A robot's base is open underneath so that its first motor and belt can be fitted. The opening must be closed watertight, yet the foot must still stand flat on its mounting. The datum is the robot's vertical axis; x is forward.

- Recess in the foot, 4.2 mm deep. Its edge runs tangent round circles of radius 36.5 mm at (7, ±21) and 21.5 mm at (−104, ±37).
- The opening has the same centres, with radii of 25 and 10 mm. Over it, the motor ends 0.8 mm above the recess floor.
- A gasket lies in its own bed in the recess floor; the closure seats on metal.
- Ten M3 threads, 5 mm deep and blind: (38.5, 0), (18.3, ±50.4), (−26, ±52.8), (−70, ±53.2), (−114.6, ±49.7), (−120.5, 0).
- Nothing may stand below the foot.
- Water up to 1 m deep.
- 450 a year; it is opened only for belt or motor work.

I have 4.2 mm of depth, and the foot must not rock on whatever fills it. A 4 mm sheet stays 0.2 mm inside the foot's face, and countersunk screws keep their heads inside it. The 90° sinks are 6.7 mm wide and take only 1.7 mm of the thickness. M3 screws 8 mm long then reach 4 mm into the 5 mm threads and don't bottom.

The outline follows the recess with 0.5 mm of play, so the plate drops in and the screws centre it. Overall it is 168 × 116 mm. One metre of water presses it onto its seat with about 0.01 N/mm² × 18,000 mm² = 180 N, which the screws don't have to carry. What counts is even pressure on the gasket, and the screws are at most 55 mm apart.

5052 aluminium suits a wet place. The laser cuts the outline, and the holes are drilled and sunk in a jig.

The part in FreeCAD (millimetres):

```python
"""Bottom plate, drawn upside down: z = 0 is the face that lies on the recess floor, and z points down. The robot's axis runs through the origin."""

import math
import FreeCAD as App
import Part
from FreeCAD import Vector

CLEARANCE = {2: 2.4, 3: 3.4, 4: 4.5, 5: 5.5, 8: 9}
SUNK_HEAD = {3: 6.72, 8: 17.92}  # ISO 10642
HATCH = ((7, 21, 25), (-104, 37, 10), (-104, -37, 10), (7, -21, 25))
HATCH_LAP = 11
HATCH_SCREWS = ((37.5, 0), (18, 49.5), (-26, 52), (-70, 52), (-114, 49), (-119.5, 0), (-114, -49), (-70, -52), (-26, -52), (18, -49.5))
PANEL_THICK = 4
PANEL_INSET = 4.5


def polar(radius, angle, centre=(0, 0)):
    return Vector(centre[0] + radius * math.cos(math.radians(angle)), centre[1] + radius * math.sin(math.radians(angle)), 0)


def bearings_of(circles):
    """For each circle, the bearing of the outward normal where the outline arrives, and the angle that it turns there."""
    leave = [math.degrees(math.atan2(b[1] - a[1], b[0] - a[0]) - math.acos((a[2] - b[2]) / math.dist(a[:2], b[:2]))) for a, b in zip(circles, (*circles[1:], circles[0]))]
    return [(leave[k - 1], (leave[k] - leave[k - 1]) % 360) for k in range(len(circles))]


def shrunk(circles, inset):
    """The outline moved inward."""
    return tuple((u, v, r - inset) for u, v, r in circles)


def outline(circles):
    """The wire that runs around the circles."""
    arcs = [[polar(r, arrive + turn * share, (u, v)) for share in (0, 0.5, 1)] for (u, v, r), (arrive, turn) in zip(circles, bearings_of(circles))]
    edges = []
    for arc, following in zip(arcs, (*arcs[1:], arcs[0])):
        edges += [Part.Arc(*arc).toShape(), Part.LineSegment(arc[2], following[0]).toShape()]
    return Part.Wire(edges)


def along_rim(circles, inset, spots):
    """The spots, each moved onto the line that runs inset inside the outline."""
    rim = outline(shrunk(circles, inset))
    nearest = [Part.Vertex(u, v, 0).distToShape(rim)[1][0][1] for u, v in spots]
    return [(round(p.x, 1), round(p.y, 1)) for p in nearest]


def countersunk_hole(screw, thick):
    """What a countersunk screw takes away from a plate, with its head at the top."""
    hole, head = CLEARANCE[screw] / 2, SUNK_HEAD[screw] / 2
    points = [(0, 0), (hole, 0), (hole, thick - (head - hole)), (head, thick), (0, thick), (0, 0)]
    profile = Part.Face(Part.makePolygon([Vector(r, 0, z) for r, z in points]))
    return profile.revolve(Vector(0, 0, 0), Vector(0, 0, 1), 360)


BOTTOM = shrunk(HATCH, -HATCH_LAP)
BOTTOM_SCREWS = along_rim(BOTTOM, PANEL_INSET, HATCH_SCREWS)

plate = Part.Face(outline(BOTTOM)).extrude(Vector(0, 0, PANEL_THICK))
sink = countersunk_hole(3, PANEL_THICK)
result = plate.cut([sink.translated(Vector(u, v, 0)) for u, v in BOTTOM_SCREWS])
Part.show(result)
```
